Close the ring-shaped opening between a woofer's moving cone and the fixed post in its middle, so that neither dust nor air gets through. The datum is the front face of a flat ledge on the cone, good for glue from 30 to 33 mm radius. On the post, the land is a slope that faces backward: level with the ledge at 13.5 mm radius and 3.6 mm in front of it at 16.5 mm. The cone moves 3 mm forward and back and must hardly feel the part. Behind, the cone's wall is about 6 mm away at 20 mm radius. The part is fitted to the post first, then lowered with it onto the cone from the front. 20,000 a year, indoors.

Airtight and limp together means sealed cloth, so I use 0.5 mm fabric coated with latex, pressed between hot dies that also cut the bore and the rim.

Each edge is a glue land shaped to its neighbour, in plan 2.1 mm wide on the post and 2.5 mm on the cone, as the bends take the rest of the 3 mm: the inner one follows the post's slope, the outer one lies flat on the front of the cone's ledge, as the order of fitting needs. Between them the cloth rises and falls in one loose wave, with 1.5 mm bends.

From land to land it measures about 17.8 mm. With the cone 3 mm back, the straight distance is 15.6 mm, so slack remains. The cloth would pull straight at about 7.8 mm back, beyond the working stroke. The wave's crest lies level with the ledge, so the cone's wall behind keeps more than 2 mm from it when the cone comes forward.

The model, in CadQuery:

```python
"""Dust seal. A corrugated ring from the post's flare to the cone: it shuts the coil's gap off from the room.

z runs backward, and the front face of the cone's ledge is at z = 12.5.
"""

import math
import cadquery as cq

DRAFT = 1
BASKET_H = 38
GLUE_PLAY = 0.1
SPIDER_BEND_R = 1.5
POST_D = 23.5
POST_WALL = 2
POST_STEM = 24
POST_FLARE = 7
SEAL_T, SEAL_IN, SEAL_OUT, SEAL_LIP, SEAL_Z, SEAL_WAVES = 0.5, 13.5, 33, 3, 12.5, ((20.5, 12), (25, 8))
TWEETER_D = 32
STEM_R, TWEETER_SEAT_R = POST_D / 2 + POST_STEM * math.tan(math.radians(DRAFT)), TWEETER_D / 2 + GLUE_PLAY


def thin_wall(line, t, bend_r):
    """A round shell, t thick behind a line of (r, z) that runs outward."""
    points = [cq.Vector(r, z) for r, z in line]
    normals = []
    for a, b in zip(points, points[1:]):
        along = (b - a).normalized()
        normals.append(cq.Vector(-along.y, along.x))

    def bends(distance):
        """Start, middle and end of each bend's arc, at a distance to the left of the line."""
        arcs = []
        for corner, n0, n1 in zip(points[1:-1], normals, normals[1:]):
            turn = 1 if n0.cross(n1).z > 0 else -1
            centre = corner + (n0 + n1) * (turn * bend_r / (1 + n0.dot(n1)))
            reach = turn * bend_r - distance
            arcs.append([centre - n * reach for n in (n0, (n0 + n1).normalized(), n1)])
        return arcs

    profile = cq.Workplane("XZ").moveTo(points[0].x, points[0].y)
    for start, middle, end in bends(0):
        profile = profile.lineTo(start.x, start.y).threePointArc((middle.x, middle.y), (end.x, end.y))
    profile = profile.lineTo(points[-1].x, points[-1].y)

    outer, inner = points[-1] + normals[-1] * t, points[0] + normals[0] * t
    profile = profile.lineTo(outer.x, outer.y)
    for start, middle, end in reversed(bends(t)):
        profile = profile.lineTo(end.x, end.y).threePointArc((middle.x, middle.y), (start.x, start.y))
    return profile.lineTo(inner.x, inner.y).close().revolve(360, (0, 0, 0), (0, 1, 0))


on_post = [(r, BASKET_H - POST_STEM - POST_FLARE * (r - STEM_R) / (TWEETER_SEAT_R + POST_WALL - STEM_R)) for r in (SEAL_IN, SEAL_IN + SEAL_LIP)]
on_cone = [(r, SEAL_Z - SEAL_T) for r in (SEAL_OUT - SEAL_LIP, SEAL_OUT)]

result = thin_wall([*on_post, *SEAL_WAVES, *on_cone], SEAL_T, SPIDER_BEND_R)
```
